Wanted: the sliding tube that turns a 150 L/s cannon from jet to fog. The datum is the nozzle body's mouth, positive forward.

The body is 134 mm outside, hard-anodised aluminium, with an O-ring 67 mm behind the mouth. Water leaves it as a cone-shaped sheet at 45°, from an edge of 60.15 mm radius at the mouth. A baffle 114 mm in diameter stands from 14.5 to 22.5 mm. The ring between it and your bore should pass about 3,900 mm².

Run out, the tube must gather the sheet into a jet; pulled back 40 mm, it must leave the sheet alone. A 6 mm yoke plate pulls at its rear face, 137 mm behind the mouth when run out, with four M5 screws on a 146 mm circle and 1,200 N, from an actuator 115 mm off the axis. A pressed-on bumper with a 151.9 mm bore covers it from −57 mm forward. 40 a year, in gritty water.

The bore does the work. At 134.2 mm it slides on the body with 0.1 mm all round, and leaves a ring of about 3,940 mm² beside the baffle.

The sheet reaches that bore 7 mm ahead of the mouth. Run out, the straight bore ends at 45 mm, so it guides the water for 38 mm. Pulled back, it ends at 5 mm, just behind the sheet. The front edge flares, so it stays clear of the fog. The O-ring remains covered in both positions.

It is turned from 6061 tube. Grit gets between the sliding faces, and only the body's is hard anodised, so the bore's wear has to be tested. The actuator's pull, 115 mm off the axis, also tips the tube. Run out, about 130 mm of its bore still lies on the body, so it jams once friction reaches 130 / (2 × 115), or about 0.56. The test must show that grit doesn't bring it there.

The outside is 158 mm, which gives an 11.9 mm wall. That leaves about 3.4 mm on each side of the four M5 holes, tapped 12 mm deep in the rear face, but only 1.9 mm inside and 2.5 mm outside them at the face itself, where its edges are chamfered. From −57 mm forward the outside drops to 152 mm and is knurled. The bumper is pressed on against this step.

The model, in FreeCAD:

```python
"""Sleeve."""

import FreeCAD as App
import Part
from FreeCAD import Vector
from math import cos, radians, sin

PITCH = {3: 0.5, 4: 0.7, 5: 0.8, 6: 1, 8: 1.25, 10: 1.5, 12: 1.75, 16: 2, 20: 2.5}
BODY_D = 134
SLEEVE_S = (400, 590)
SLEEVE_D = 158
HEAD_S = 480
HEAD_SEAT = 152
YOKE_PCD = 146
SLEEVE_RINGS = (435, 455)
YOKE_ANGLES = (45, 135, 225, 315)
GROOVE_W = 5.4


def section(points):
    """The half section of a round piece: (radius, z) points."""
    corners = [Vector(x, 0, z) for x, z in points]
    return Part.Face(Part.makePolygon(corners + corners[:1]))


def tapped(shape, d, depth, at, way):
    """A blind tapped hole, drilled three pitches deeper than its thread."""
    pitch = PITCH[d]
    shape = shape.cut(Part.makeCylinder(d / 2, depth, at, way))
    return shape.cut(Part.makeCylinder(round(d - pitch + 0.01, 1) / 2, depth + 3 * pitch, at, way))


def polar(centre, r, angle):
    return centre[0] + r * cos(radians(angle)), centre[1] + r * sin(radians(angle))


def seal_groove(r, floor, z):
    """The corners of an O-ring's groove in a half section, with z rising."""
    return [(r, z - GROOVE_W / 2), (floor, z - GROOVE_W / 2), (floor, z + GROOVE_W / 2), (r, z + GROOVE_W / 2)]


def rings(r, places, depth):
    """The corners of grooves round the outside of a half section."""
    return [corner for s in places for corner in seal_groove(r, r - depth, s)]


def make_sleeve():
    """Run out, its bore leads the sheet of water for 38 and closes it to a jet; run in, its lip stands just behind the sheet, which opens to a fog of 90 degrees.
    Drawn run out, with z forward and the nozzle body's mouth at z = 537."""
    (rear, front), r, seat, bore = SLEEVE_S, SLEEVE_D / 2, HEAD_SEAT / 2, BODY_D / 2 + 0.1
    profile = section([(bore + 1.5, rear), (r - 1, rear), (r, rear + 1), *rings(r, SLEEVE_RINGS, 1.5), (r, HEAD_S), (seat, HEAD_S), (seat, front - 3),
                       (seat - 1, front - 2), (bore + 5, front - 2), (bore, front - 8), (bore, rear + 4)])
    sleeve = profile.revolve(Vector(0, 0, 0), Vector(0, 0, 1), 360)
    for a in YOKE_ANGLES:
        sleeve = tapped(sleeve, 5, 12, Vector(*polar((0, 0), YOKE_PCD / 2, a), rear), Vector(0, 0, 1))
    return sleeve


result = make_sleeve()
Part.show(result)
```
